- Closes the greased gear case that swings a robot hand's thumb, and holds the upper bearing of the output shaft.
- Datum: centre of the worm wheel; z along the shaft toward the thumb.
- Case: 11.5 mm bore, face at z = 5.3. Two M2 threads on a radius of 8.1 mm, at 116° and 279°.
- Bearing: 5 x 10 x 4 mm, from z = 3.2 to 7.2. Its outer ring needs a stop toward the thumb.
- Inside: the wheel's face is at z = 2. The worm, 7 mm across, lies 8.02 mm beside the shaft, at z = 0.
- Outside: the thumb's hub turns at z = 8, with a 6.4 mm collar reaching in to the bearing.
- About 165 N sideways on the bearing when the thumb is knocked. 300 a year.

The lid decides how well the shaft stands over the wheel, so the bearing seat and the spigot that centres the lid should be cut in one clamping. Both open to the inside, which allows that. I mill it from 6061; 165 N on a 10 x 4 mm seat is only 4 MPa.

The spigot is 11.48 mm across in the 11.5 mm bore and goes in to z = 3.2. It stays above the wheel, and clear of the worm where that curves away. The seat is 9.99 mm, a light press for the bearing, and ends at a shoulder 0.5 mm thick with an 8.4 mm opening. The thumb's 6.4 mm collar passes it with 1 mm all round.

A 12 mm collar round the seat ends at z = 7.7, 0.3 mm under the turning hub. The flange is 1.3 mm thick and hardly wider than the bore. Only two ears reach out to the screws, with 1.6 mm fillets at their roots.

CAD program (build123d, mm):

```python
"""Swing lid."""

import math
from build123d import *

CORNER = 1.6
LID_BEARING = (4, 10, 4, 5.6, 8.4)
LID_SEAT_D = LID_BEARING[1] - 0.01
CASE_Z = (-6.2, 5.3)
POCKET_D = 11.5
LID_R, LID_EAR_R, LID_Z, LID_TOP, LID_SCREW_R, LID_ANGLES = 6.4, 2.1, 3.2, 6.6, 8.1, (116, 279)
COLLAR_D = 12
COLLAR_Z = (7.7, 10.8)
DRUM_Z = LID_Z + LID_BEARING[2]
CLEAR = {1.6: 1.8, 2: 2.2, 3: 3.4, 4: 4.5, 6: 6.6}
ADD = Mode.ADD
CUT = Mode.SUBTRACT


def outline(corners):
    """A face through corners (u, v) or (u, v, radius)."""
    points, turns = [Vector(c[0], c[1]) for c in corners], []
    for k, p in enumerate(points):
        a, b = (points[k - 1] - p).normalized(), (points[(k + 1) % len(points)] - p).normalized()
        radius, half = corners[k][2] if len(corners[k]) > 2 else 0, math.radians(a.get_angle(b)) / 2
        reach = radius / math.tan(half)
        turns.append((p + a * reach, p + (a + b).normalized() * (radius / math.sin(half) - radius), p + b * reach) if radius else (p, None, p))
    edges = []
    for (start, middle, end), following in zip(turns, turns[1:] + turns[:1]):
        edges += [Edge.make_three_point_arc(start, middle, end)] if middle else []
        edges += [Edge.make_line(end, following[0])] if (end - following[0]).length > 1e-6 else []
    face = Face(Wire(edges))
    return face if face.normal_at().Z > 0 else -face


def polar(radius, angle):
    return radius * math.cos(math.radians(angle)), radius * math.sin(math.radians(angle))


def extruded(axis, sketch, start, end, mode=ADD, at=Location()):
    """Extrudes corners or a sketch along an axis: across x it is drawn in (y, z), across y in (x, z), across z in (x, y)."""
    plane, way = {"x": (Plane.YZ, 1), "y": (Plane.XZ, -1), "z": (Plane.XY, 1)}[axis]
    faces = [outline(sketch)] if isinstance(sketch, list) else sketch.faces()
    place = at * plane.offset(way * start).location
    return extrude([f.moved(place) for f in faces], amount=way * (end - start), dir=Plane(place).z_dir, mode=mode)


def rounds(axis, spots, d, start, end, mode=CUT, at=Location()):
    """Round holes along an axis, or round bosses."""
    with BuildSketch() as circles:
        with Locations(*spots):
            Circle(d / 2)
    return extruded(axis, circles.sketch, start, end, mode, at)


def turned(profile, mode=ADD, at=Location(), solid=True):
    """Revolves (radius, z) about z; a solid profile is closed along the axis."""
    corners = [(0, profile[0][1]), *profile, (0, profile[-1][1])] if solid else profile
    corners = [c for c, before in zip(corners, corners[-1:] + corners) if c[:2] != before[:2]]
    return revolve(outline(corners).moved(at * Plane.XZ.location), Axis.Z.located(at), mode=mode)


def lid_screws(side=1):
    return [(side * x, y) for x, y in (polar(LID_SCREW_R, a) for a in LID_ANGLES)]


def lid_body(top):
    with BuildSketch() as flange:
        Circle(LID_R)
        for angle in LID_ANGLES:
            with Locations(polar(LID_SCREW_R / 2, angle)):
                SlotCenterToCenter(LID_SCREW_R, 2 * LID_EAR_R, rotation=angle)
        fillet([v for v in flange.vertices() if abs(math.hypot(v.X, v.Y) - LID_R) < 0.01 and abs(v.Y) > 0.01], CORNER)
    extruded("z", flange.sketch, CASE_Z[1], LID_TOP)
    turned([(POCKET_D / 2 - 0.21, LID_Z), (POCKET_D / 2 - 0.01, LID_Z + 0.2), (POCKET_D / 2 - 0.01, LID_TOP), (COLLAR_D / 2, LID_TOP), (COLLAR_D / 2, top)])
    turned([(LID_SEAT_D / 2 + 0.2, LID_Z), (LID_SEAT_D / 2, LID_Z + 0.2), (LID_SEAT_D / 2, DRUM_Z), (LID_BEARING[4] / 2, DRUM_Z), (LID_BEARING[4] / 2, top)], CUT)
    rounds("z", lid_screws(), CLEAR[2], LID_Z, LID_TOP)


with BuildPart() as lid:
    lid_body(COLLAR_Z[0])

result = lid.part
```
